- Serves as both base and platform of a small lifting table for optics labs; 3,000 a year.
- Datum: centre of the outer face, z inward. That face is 177.8 x 101.6 mm, dark, with 1/4-20 holes on a centred 25.4 mm grid.
- As the base, it bolts to a table with the same grid and needs some sideways adjustment.
- Two 6.31 mm axles lie along y at x = ±61, z = 11.3. Washers 12.7 mm across bear on it at y = ±30.5.
- Outside those faces, links 17.8 mm wide with round ends swing on the axles, down to 20.3 degrees from the plate.
- When closed, moving blocks come to z = 18.5. A 20.64 mm round body on the centreline, axis at z = 27.4, spans x = -32 to 6.
- Carries 34 kg centred. Two plates may weigh 1.2 kg. Wiped with ethanol.

The mass limit points to aluminium: 6061-T6, milled from bar and anodised black with the threads masked. The rim is 11 mm thick, which gives the 1/4-20 holes more than eight pitches of thread.

Ribs rise to 17.8 mm for stiffness, 0.7 mm short of the closing blocks. The round body would reach z = 17.1 and hit them, so a 23.2 mm channel runs between the ribs. It also leaves the middle row of holes in 11 mm material.

Bosses reach out to y = ±30.5 to carry the axles in 6.35 mm bores. Beyond them, vee reliefs with a 9.3 mm radius and 19 degree flanks clear the links' ends by 0.4 mm and let them lie down to 20.3 degrees. The floor there is only 2 mm.

Bolting slots 7.1 mm wide sit at y = ±38.1 and x = ±76.2, on the table's grid. The end slots take the place of two holes, so the rows have 7, 5 and 7.

CAD program (CadQuery, mm):

```python
"""Plate. The outer face lies on z = 0."""

from math import cos, radians, sin, tan
import cadquery as cq

PIVOT_X, PIVOT_Z = 61, 11.3  # axles, from the plate's middle and from its outer face
BORE = 6.35  # for the axles, reamed 1/4 inch
BREAK = 0.3
INNER_Y = 30.5  # ends of the blocks and of the axle bosses
PLATE_L, PLATE_W, PLATE_T, CORNER_R = 177.8, 101.6, 11, 0.5
GRID = 25.4
TAP_D = 6.35
TAPS = [(i * GRID, j * GRID) for j in (-1, 0, 1) for i in range(-3, 4) if j or abs(i) < 3]
SLOT_W = 7.1  # clears 1/4 inch and M6 table screws; cap heads clear the links in the end slots and mid-way along the side slots
SLOTS = [(0, s * 1.5 * GRID, 35.6, 0) for s in (-1, 1)] + [(s * 3 * GRID, 0, GRID, 90) for s in (-1, 1)]  # x, y, centres, turn
RIB_H, RIB_Y, RIB_R = 17.8, 21.8, 3.5
BOSS_FROM, BOSS_TO = 54.6, 69  # axle bosses; a 1/4 inch washer fits behind them at the end slots
CHANNEL_L, CHANNEL_W, CHANNEL_R = 111, 23.2, 3.5
RELIEF_R, RELIEF_SLOPE = 9.3, 19

plate = (
    cq.Workplane("XY")
    .box(PLATE_L, PLATE_W, PLATE_T, centered=(True, True, False))
    .edges("|Z")
    .fillet(CORNER_R)
)

top = cq.Workplane("XY", origin=(0, 0, PLATE_T))
boss_x = (BOSS_FROM + BOSS_TO) / 2
bosses = (
    top.pushPoints([(-boss_x, 0), (boss_x, 0)])
    .rect(BOSS_TO - BOSS_FROM, 2 * INNER_Y)
    .extrude(RIB_H - PLATE_T)
)
channel = top.rect(CHANNEL_L, CHANNEL_W).extrude(RIB_H - PLATE_T).edges("|Z").fillet(CHANNEL_R)
ribs = (
    top.rect(2 * BOSS_TO, 2 * RIB_Y)
    .extrude(RIB_H - PLATE_T)
    .union(bosses)
    .edges("|Z")
    .filter(lambda e: abs(e.Center().y) < RIB_Y + 1)
    .fillet(RIB_R)
    .cut(channel)
)
plate = plate.union(ribs)

# Vee reliefs for the links
slope = radians(RELIEF_SLOPE)
tip = PIVOT_Z - RELIEF_R / cos(slope)
run = (PLATE_T - tip) / tan(slope)
dx, dz = RELIEF_R * sin(slope), RELIEF_R * cos(slope)
reliefs = (
    cq.Workplane("XZ", origin=(0, -INNER_Y, 0))
    .moveTo(PIVOT_X - run, PLATE_T)
    .lineTo(PIVOT_X - dx, PIVOT_Z - dz)
    .threePointArc((PIVOT_X, PIVOT_Z - RELIEF_R), (PIVOT_X + dx, PIVOT_Z - dz))
    .lineTo(PIVOT_X + run, PLATE_T)
    .close()
    .extrude(PLATE_W / 2 - INNER_Y)
    .mirror("YZ", union=True)
    .mirror("XZ", union=True)
)
plate = plate.cut(reliefs)

for x, y, centres, turn in SLOTS:
    slot = cq.Workplane("XY").center(x, y).slot2D(centres + SLOT_W, SLOT_W, turn).extrude(RIB_H)
    plate = plate.cut(slot)
plate = plate.cut(cq.Workplane("XY").pushPoints(TAPS).circle(TAP_D / 2).extrude(RIB_H))

plate = plate.faces("<Z").edges().chamfer(BREAK)
rim = plate.faces("|Z").filter(lambda f: abs(f.Center().z - PLATE_T) < BREAK).vals()
slot_edges = [edge for face in rim for wire in face.innerWires() if len(wire.Edges()) == 4 for edge in wire.Edges()]
plate = plate.newObject(slot_edges).chamfer(BREAK)  # the slots

pivots = (
    cq.Workplane("XZ")
    .pushPoints([(-PIVOT_X, PIVOT_Z), (PIVOT_X, PIVOT_Z)])
    .circle(BORE / 2)
    .extrude(PLATE_W, both=True)
)
result = plate.cut(pivots)
```
